- Joins a lamp's steel pole to its plastic base without play.
- Datum: the hub's flat top, z = 0, on the pole's axis.
- Hub: glass-filled nylon, bore 50 mm at z = 0, narrowing by 1° per side down to z = −60. Its flat top reaches 31 mm radius.
- Pole: 22 mm outside. Its foot, 21.6 mm across, must rest at z = −44.
- An M10 bolt comes up the axis into the pole's foot and pulls with 10 kN.
- The ballast that the bolt also clamps lies against the hub at z = −60. The clamping must go through the hub.
- Load: 27 N m of bending from the pole.
- Quantity: 3,000 a year.

The pole must not rock in a plastic hub, so the outside is a 1° taper, 0.08 mm larger than the bore on the diameter. The bolt draws it in the last 0.04 / tan 1° = 2.3 mm until the flange seats. The wedge then takes up moulding scatter. Over 57 mm of length, 27 N m presses the nylon with about 6 × 27,000 / (49 × 57²) = 1 MPa.

The sleeve ends at −57, 3 mm short of the ballast. If it touched, the bolt would clamp steel to iron and leave the hub loose.

The flange is 62 mm across and 4 mm thick, as wide as the hub's flat. The bore is 22.3 mm, a sliding fit for the painted pole, with a 13 mm floor and an 11 mm hole for the bolt.

All of it is round, so it is turned from free-cutting steel 11SMnPb30 and painted black.

CAD program (CadQuery, mm):

```python
"""Hub adapter."""

from math import radians, tan
import cadquery as cq

LEG_Z = 65
HUB_Z = 125
HUB_BORE, HUB_TAPER = 50, 1  # chair base hub
BOLT_HOLE = 11
FLANGE_D, FLANGE_H = 62, 4
ADAPTER_SOCKET, ADAPTER_BORE = 44, 22.3
HUB_TIGHT = 0.08  # on the diameter: the taper wedges in the hub as the flange seats
ADAPTER_L = HUB_Z - LEG_Z - 3  # it ends clear of the ballast, so the bolt always clamps the hub


def slope(angle):
    return tan(radians(angle))


def turned(*outline):
    """A solid of revolution about z, from (radius, z) corners."""
    return cq.Workplane("XZ").polyline(outline).close().revolve(360, (0, 0), (0, 1))


def hub_radius(z):
    return HUB_BORE / 2 - (HUB_Z - z) * slope(HUB_TAPER)


def adapter_radius(z):
    return hub_radius(HUB_Z + z) + HUB_TIGHT / 2


floor, bore, flange = -ADAPTER_SOCKET, ADAPTER_BORE / 2, FLANGE_D / 2

result = turned(
    (BOLT_HOLE / 2, -ADAPTER_L),
    (adapter_radius(-ADAPTER_L) - 1, -ADAPTER_L),
    (adapter_radius(1 - ADAPTER_L), 1 - ADAPTER_L),
    (adapter_radius(0), 0),
    (flange, 0),
    (flange, FLANGE_H - 1.5),
    (flange - 1.5, FLANGE_H),
    (bore + 0.5, FLANGE_H),
    (bore, FLANGE_H - 0.5),
    (bore, floor),
    (BOLT_HOLE / 2, floor),
)
```
